An engine is started with air from a hand pump that lies along the top of its round guard. The pump's rear lug already has a support; its front lug needs this one.

- Guard: 140 mm outside diameter, 1 mm stainless steel 304. Along its top runs a strip 37 mm wide without vent holes.
- Pump lug: 16 mm wide, with an M5 thread along the engine's axis, 120 mm above that axis. The underside of the pump's barrel is 9 mm above the middle of the thread.
- The user pushes and pulls the pump lengthwise with up to 100 N; the two supports share it.
- The guard gets warm, and disinfectant drips on it.
- The pump must come off with one screw at this end.
- Volume: 100 a year.

The post stands across the engine's axis, so that its face meets the lug and one screw holds it. I laser-cut it from 3 mm stainless steel 304, to weld to the guard without rust.

It stands on a curved pad. Both are 34 mm wide, which keeps the weld on the unpierced strip. The foot is cut to the pad's outer radius of 73 mm and sits on it without a gap. The top is rounded by 6 mm and ends 8 mm above the middle of the 5.5 mm screw hole.

Pumping bends the plate across its thickness, with 50 N at the screw. At the foot that gives 50 × 47 / (34 × 3² / 6) = 46 MPa. A slot of 26 × 12 mm in the middle leaves 22 mm of width, where the lever is only 33 mm: 50 × 33 / (22 × 3² / 6) = 50 MPa. So the slot makes the post 7 g lighter and raises its highest stress only from 46 to 50 MPa, though its slug is scrap and saves no sheet.

The pad is there for the guard. If the foot were welded straight to it, the 1 mm sheet would take the foot's moment beside the weld, half on each side: 50 × 50 / 2 / (34 × 1² / 6) = 221 MPa. That is above the 210 MPa at which 304 yields, and each stroke reverses it. So I put a pad of the same 3 mm sheet between them, 50 mm long, curved to the guard's 70 mm radius and welded to it all round. It has the area of a disc of 23 mm radius. A stiff disc that is tilted in a flat sheet bends it most at the disc's edge, here with 3 × 50 × 50 / (π × 23 × 1²) = 104 MPa. That is half the yield stress, and the guard's curve, which the sum leaves out, stiffens it further. Push and pull together make a swing of 208 MPa, which the toe of a fillet weld bears more than 100 000 times.

A strap crosses the engine 13 mm behind the post, only 1 mm above the guard. So the pad reaches just 8 mm behind the post, which leaves 5 mm to the strap, and 39 mm in front of it. It weighs 40 g.

The model, in FreeCAD:

```python
"""Pump post."""

import FreeCAD as App
import Part
from FreeCAD import Vector

CLEAR = {3: 3.4, 4: 4.5, 5: 5.5, 6: 6.6, 8: 9, 10: 11}  # clearance holes
DRUM_D = 140
RIB_T = 3
PUMP_LUG_V = 120
PAD, PAD_CORNER = (-8, 42), 6  # along the engine from the post's rear face: the strap's edge is at -13


def slot(x, y, length, width, height):
    """An upright slot, length overall along Y, from z = 0 to height."""
    r = width / 2
    h = length / 2 - r
    wire = Part.Wire([
        Part.LineSegment(Vector(x + r, y - h, 0), Vector(x + r, y + h, 0)).toShape(),
        Part.Arc(Vector(x + r, y + h, 0), Vector(x, y + h + r, 0), Vector(x - r, y + h, 0)).toShape(),
        Part.LineSegment(Vector(x - r, y + h, 0), Vector(x - r, y - h, 0)).toShape(),
        Part.Arc(Vector(x - r, y - h, 0), Vector(x, y - h - r, 0), Vector(x + r, y - h, 0)).toShape(),
    ])
    return Part.Face(wire).extrude(Vector(0, 0, height))


# the pad spreads the foot's moment over the thin guard
pad_length = PAD[1] - PAD[0]
pad = Part.makeBox(34, 20, pad_length, Vector(-17, 60, PAD[0]))
pad = pad.makeFillet(PAD_CORNER, [e for e in pad.Edges if abs(e.tangentAt(e.FirstParameter).y) > 0.9])
pad = pad.common(Part.makeCylinder(DRUM_D / 2 + RIB_T, pad_length + 2, Vector(0, 0, PAD[0] - 1)))

plate = Part.makeBox(34, PUMP_LUG_V + 8 - 60, RIB_T, Vector(-17, 60, 0))
plate = plate.makeFillet(6, [
    e for e in plate.Edges
    if abs(e.tangentAt(e.FirstParameter).z) > 0.9 and e.CenterOfMass.y > PUMP_LUG_V
])
plate = plate.cut(slot(0, 94, 26, 12, RIB_T))
plate = plate.cut(Part.makeCylinder(CLEAR[5] / 2, RIB_T + 2, Vector(0, PUMP_LUG_V, -1)))

post = pad.fuse(plate)  # the foot stands on the pad
post = post.cut(Part.makeCylinder(DRUM_D / 2, pad_length + 2, Vector(0, 0, PAD[0] - 1)))

result = post.removeSplitter()
Part.show(result)
```
